- Function: ties two posts on a boat together, 82 mm below their tops, and holds the upper ends of two rudder pins.
- Measure from the boat's centre line on the rudders' hinge line, in mm.
- The posts' inner faces are at ±66. Lugs 7 wide under the bar take 2.2 mm tapping screws at ±61.
- The pins are 2 in diameter, at ±26. They are put in from above, hang from this bar and must not turn. A second bar, 107 below, holds their lower ends.
- A servo sits about 100 below, with its horn screw on the centre line. The screw's head is 4 across, and a driver must reach it from above with the bar in place.
- Load: half of the rudders' 1 N side force. Wet air, sun.
- One a year is needed.

The bar is lightly loaded: 0.25 N at each pin, 35 mm from its screw, is 9 N mm, under 1 MPa in a strip 7 mm wide and 3 mm thick. So it can be ABS sheet, black because the sun makes uncoloured ABS brittle, laser-cut to 131.6 mm, with 0.2 mm of play at each post.

The driver decides its middle. A 6 mm hole passes the shaft of a driver for a 4 mm head, but in a 7 mm strip it would leave 0.5 mm on each side. I widen the strip there to a 12 mm disc, which leaves 3 mm all round.

The pins get drilled holes of 2.1 mm. That is close enough to place their upper ends and leaves a film for the glue that stops them turning. In 3 mm of sheet it would still let them lean by 1 in 30, so it is the lower bar that holds them upright. The screw holes at ±61 are 2.4 mm, and the ends have 1 mm corners.

CAD program (CadQuery, mm):

```python
"""Top bar."""

import cadquery as cq

TAP_HOLE = 2.4
SHEET = 3  # the bar's thickness
PLAY = 0.2  # at each end, between the bar and the post
CAGE_R = 66
RUDDER_X = 26
BAR_W = 7
TOP_BAR_SCREW_X = 61
DRIVER_HOLE, DRIVER_BOSS = 6, 12  # in the top bar, over the horn's screw
PIN_D = 2
SIDES = (1, -1)


def bar_holes(screw_x):
    """Middle and diameter of the holes for the posts' screws and the hinge pins."""
    return [((s * x, 0), d) for s in SIDES for x, d in ((screw_x, TAP_HOLE), (RUDDER_X, PIN_D + 0.1))]


bar = (
    cq.Workplane("XY")
    .rect(2 * (CAGE_R - PLAY), BAR_W)
    .extrude(SHEET)
    .edges("|Z")
    .fillet(1)
    .union(cq.Workplane("XY").circle(DRIVER_BOSS / 2).extrude(SHEET))
)
for middle, d in bar_holes(TOP_BAR_SCREW_X) + [((0, 0), DRIVER_HOLE)]:
    bar = bar.cut(cq.Workplane("XY").moveTo(*middle).circle(d / 2).extrude(SHEET))

result = bar
```
